This part joins a fixed arm to the shoulder of a display figure. On one side is the end of a level shoulder bar, a 40 × 40 × 2 steel tube cut square. On the other, a Ø25 × 2 steel arm tube butts on, in line with the bar's middle. A visitor may pull the hand at the arm's end with 200 N, 0.68 m from this joint, in any direction, which makes about 135 N m. The joint sits under the skin, in damp air. There is 10 mm of free room round the bar. Yearly need: 12.

A Ø25 tube can't be welded to the open end of a 40 mm one, so a flat plate has to bridge them. It is laser-cut from 5 mm S235 and welded to both.

The plate is 48 mm square. That leaves a 4 mm ledge round the bar for a fillet weld, which is stronger here than an edge weld on a flush plate. The arm's 135 N m enters at a radius of 12.5 mm, and the bar's inner wall lies 18 mm from the middle, so at mid-side the plate spans only 5.5 mm. That is still the most heavily stressed spot of the joint, so the first one is to be load-tested.

A Ø8 hole in the middle opens the bar into the arm tube. The corners have a 5 mm radius. Paint follows welding.

The part in FreeCAD (millimetres):

```python
"""End cap."""

import FreeCAD as App
import Part
from FreeCAD import Vector

THIN = 5
VENT = 4  # radius of the hole in the middle
END_CAP = 48

flat = Part.makeBox(END_CAP, END_CAP, THIN, Vector(-END_CAP / 2, -END_CAP / 2, 0))
corners = [e for e in flat.Edges if e.BoundBox.ZLength > THIN / 2]
flat = flat.makeFillet(5, corners)
flat = flat.cut(Part.makeCylinder(VENT, THIN + 2, Vector(0, 0, -1)))

result = flat
Part.show(result)
```
